A light plastic hood covers a motor under a robot's base plate. One end is tucked into a recess; this part holds the other end to the plate. 144 are needed a year.

- Datum: the line where the hood's inner face meets the plate's underside.
- The hood's end wall leans 3° toward the motor as it goes down. Across, it is round, with an inside radius of 72 mm at the plate. The middle of the part should lie about 0.5 mm inside it.
- The hood's M5 screw comes from outside, 22 mm down that wall, and needs a thread here.
- The plate has an M6 thread, 22 mm from the part's outer corner toward the motor.
- The motor ends 47 mm from that corner.
- A knock on the hood may pull the M5 screw outward with 100 N. The part mustn't stay bent.
- It is wiped with the machine and should never need repainting.

This is a small angle bracket, so I cut it from stainless 304 sheet and bend it once. Stainless needs no coating, and a bare thread in it won't rust.

The two legs are 34 mm long and 16 mm wide. They stand 87° apart rather than square, so that the hanging leg follows the hood's 3° lean and the screw pulls square. The round wall comes 8² / (2 × 72) = 0.44 mm nearer at the leg's edges, which leaves them 0.06 mm, so the leg can't be wider. The upper leg ends 13 mm short of the motor.

Thickness follows from the knock: 100 N at 22 mm gives 2.2 N·m in the bend. With 3 mm sheet the modulus is 16 × 3² / 6 = 24 mm³ and the stress 92 MPa. With 2 mm it would be 206 MPa, right at the yield point. The 3 mm also give the M5 nearly four turns of thread.

The upper leg has a 6.6 mm clearance hole for the M6, the hanging leg the tapped M5. The inside bend radius equals the thickness.

The part in FreeCAD (millimetres):

```python
"""Cover clip. Its origin is the middle of its outer corner, 0.5 mm from the datum toward the motor; y points up to the plate and -x toward the motor."""

import math
import FreeCAD as App
import Part
from FreeCAD import Vector

COVER_DRAFT = 3
COVER_SCREW_DROP = 22
CLIP_T = 3
CLIP_W = 16
CLIP_LEG = 34
CLEAR = {3: 3.4, 4: 4.5, 5: 5.5, 6: 6.6, 8: 9, 10: 11, 12: 13.5, 16: 17.5}
UP = Vector(0, 0, 1)
FRONT = Vector(0, -1, 0)


def tan(degrees):
    return math.tan(math.radians(degrees))


def turned(point, angle):
    return App.Rotation(UP, angle).multVec(point)


def fillet_at(shape, point, radius):
    """Rounds the edge whose middle is at the point."""
    edges = [e for e in shape.Edges if e.CenterOfMass.distanceToPoint(point) < 0.01]
    return shape.makeFillet(radius, edges)


outer_corner = Vector(0, 0, 0)
inner_corner = Vector(-CLIP_T / tan(45 - COVER_DRAFT / 2), -CLIP_T, 0)
points = [
    outer_corner,
    Vector(-CLIP_LEG, 0, 0),
    Vector(-CLIP_LEG, -CLIP_T, 0),
    inner_corner,
    turned(Vector(-CLIP_T, -CLIP_LEG, 0), -COVER_DRAFT),
    turned(Vector(0, -CLIP_LEG, 0), -COVER_DRAFT),
]
section = Part.Face(Part.makePolygon(points + [points[0]]))
section.translate(Vector(0, 0, -CLIP_W / 2))
clip = section.extrude(UP * CLIP_W)

# The bend has an inner radius of CLIP_T
clip = fillet_at(clip, inner_corner, CLIP_T)
clip = fillet_at(clip, outer_corner, 2 * CLIP_T)

clearance_hole = Part.makeCylinder(CLEAR[6] / 2, CLIP_T, Vector(-COVER_SCREW_DROP, 0, 0), FRONT)
tapped_hole = Part.makeCylinder(
    5 / 2,
    CLIP_T,
    turned(Vector(0, -COVER_SCREW_DROP, 0), -COVER_DRAFT),
    turned(Vector(-1, 0, 0), -COVER_DRAFT),
)
clip = clip.cut(clearance_hole).cut(tapped_hole)

result = clip
Part.show(result)
```
